A free-standing sparring machine needs a floor plate, ten a year, that joins its post, its ballast and its four rubber feet, for indoor halls with sweat on the floor. Measured from the post's centre, the 210 by 180 mm post is held by M8 bolts 129 mm to each side, at 50 mm in front, 0 and 50 mm behind; two 25 mm ballast pegs stand 270 mm to each side and 380 mm behind, each with 40 kg of plates 350 mm across; the 50 mm feet, with 5.5 mm screws, sit on an 820 mm square centred 300 mm behind; and a gas spring's bracket, pressed down with 200 N, has two 4.2 mm screws 19 mm to each side and 14 mm in front. A boxer's push puts up to 490 N m on the post's foot, and the plate must stay within 1 m square.

The plate has to carry the post's tipping moment to the feet and stay light enough to lift. I rout it from 18 mm birch plywood. If the full width works, 490 N m gives 490,000/(900 × 18²/6) = 10 MPa. Even with half the width working it is 20 MPa, which birch plywood bears: its bending strength is about 34 MPa across the face grain and 40 MPa along it. Softwood plywood won't do, as it can break near 20 MPa.

The board is 900 mm square, so the ballast plates end 5 mm inside its edge. The corners have a 40 mm radius centred on the feet, which leaves 15 mm of wood round each foot.

All holes go straight through, so one routing from one side does everything. The M8 bolts get 9 mm holes. The pegs get 25.1 mm, room for glue. The feet's screws have 4 mm pilots. The gas spring only presses its bracket down, so two screws in 3 mm pilots are enough to keep it in place.

The model, in build123d:

```python
"""Base."""

from build123d import *

LEFT, RIGHT = 1, -1
SIDES = (LEFT, RIGHT)
POST_W = 210
MAST_Y = 15
FOOT_PITCH = 820
BASE_W, BASE_T, BASE_R, BASE_Y = 900, 18, 40, 300  # most of it lies behind the post, and leaves the floor in front to the boxer
WEIGHT_AT = (270, 380)
PEG_D = 25
BRACKET_BOLT_X = 24
BRACKET_BOLT_Y = (-50, 0, 50)
STRUT_SCREW = (19, 24)
GAS_T = 10  # thickness of the gas spring's eye, which is bolted to the bracket
STRUT_FACE = MAST_Y - GAS_T / 2


def strut_screws():
    return [(side * STRUT_SCREW[0], STRUT_FACE - STRUT_SCREW[1]) for side in SIDES]


with BuildPart() as base:
    with BuildSketch():
        with Locations((0, BASE_Y)):
            RectangleRounded(BASE_W, BASE_W, BASE_R)
            with GridLocations(FOOT_PITCH, FOOT_PITCH, 2, 2):
                Circle(2, mode=Mode.SUBTRACT)  # pilots for the feet
        with Locations(*[(side * WEIGHT_AT[0], WEIGHT_AT[1]) for side in SIDES]):
            Circle(PEG_D / 2 + 0.05, mode=Mode.SUBTRACT)
        with Locations(*[(side * (POST_W / 2 + BRACKET_BOLT_X), y) for side in SIDES for y in BRACKET_BOLT_Y]):
            Circle(4.5, mode=Mode.SUBTRACT)
        with Locations(*strut_screws()):
            Circle(1.5, mode=Mode.SUBTRACT)
    extrude(amount=BASE_T)

result = base.part
```
